A breaker's controller detects earth faults from the sum of its three phase currents. One transformer round all three bushings measures that sum; this is its magnetic core.

- Bushings: three in a row, 135 mm apart, each up to 56 mm across.
- Ratio 20/1 A at 50 Hz, with 20 turns. In normal service three currents of up to 630 A cancel each other.
- Winding and insulation take 6 mm on every side of the core. The finished transformer must leave a window at least 59 mm wide along the row.
- Mounting posts at the outer phases begin 71 mm above and below the row's centre line.
- From the tank's wall the finished transformer may reach 41 mm along the bushings.
- It is wound and cast in, then works in SF6 at -40 to +40 °C.
- Quantity: 3,000 a year.

Only 20 A of difference current has to drive this core, and the loop round three bushings is long: 2 x 270 + π x 88 = 816 mm. Each 1 A/m that the metal needs thus takes 0.8 A, or 4% of the signal. I use nanocrystalline iron ribbon, which needs very little, and wind it as a closed loop, because a joint would add an air gap.

The shape is a race track. Its end arcs are centred on the outer bushings, 270 mm apart. The opening is 72 mm wide: 60 mm for the bushings and 6 mm a side for winding and insulation. The ribbon is built up 16 mm thick, to 104 mm outside. At 27 mm high the finished transformer is 39 mm deep and clears the wall by 2 mm.

The ribbon turns brittle when annealed, so it is wound first, then annealed and bonded. A coat of epoxy powder keeps its edges off the wire.

The model, in FreeCAD:

```python
"""Residual core.

x runs along the row from the middle bushing, z along the bushings from the finished transformer's end face; the core begins at z = 6.
"""

import FreeCAD as App
import Part
from FreeCAD import Vector

POLE_PITCH = 135
CT_WIDE = 39
CT_BORE = 60
CT_D = {0: 132, 2 * POLE_PITCH: 116}  # outside width of the finished transformer, by its straight length; the round one (0) is not used here
CT_SKIN = 3
CT_COPPER = 3  # from the core to the outside of its winding
straight = 2 * POLE_PITCH
inset = CT_SKIN + CT_COPPER


def race_track(d):
    """A solid slot of width d, as high as the core."""
    x, r, z = straight / 2, d / 2, inset
    wire = Part.Wire([
        Part.LineSegment(Vector(-x, -r, z), Vector(x, -r, z)).toShape(),
        Part.Arc(Vector(x, -r, z), Vector(x + r, 0, z), Vector(x, r, z)).toShape(),
        Part.LineSegment(Vector(x, r, z), Vector(-x, r, z)).toShape(),
        Part.Arc(Vector(-x, r, z), Vector(-x - r, 0, z), Vector(-x, -r, z)).toShape(),
    ])
    return Part.Face(wire).extrude(Vector(0, 0, CT_WIDE - 2 * inset))


result = race_track(CT_D[straight] - 2 * inset).cut(race_track(CT_BORE + 2 * inset))
Part.show(result)
```
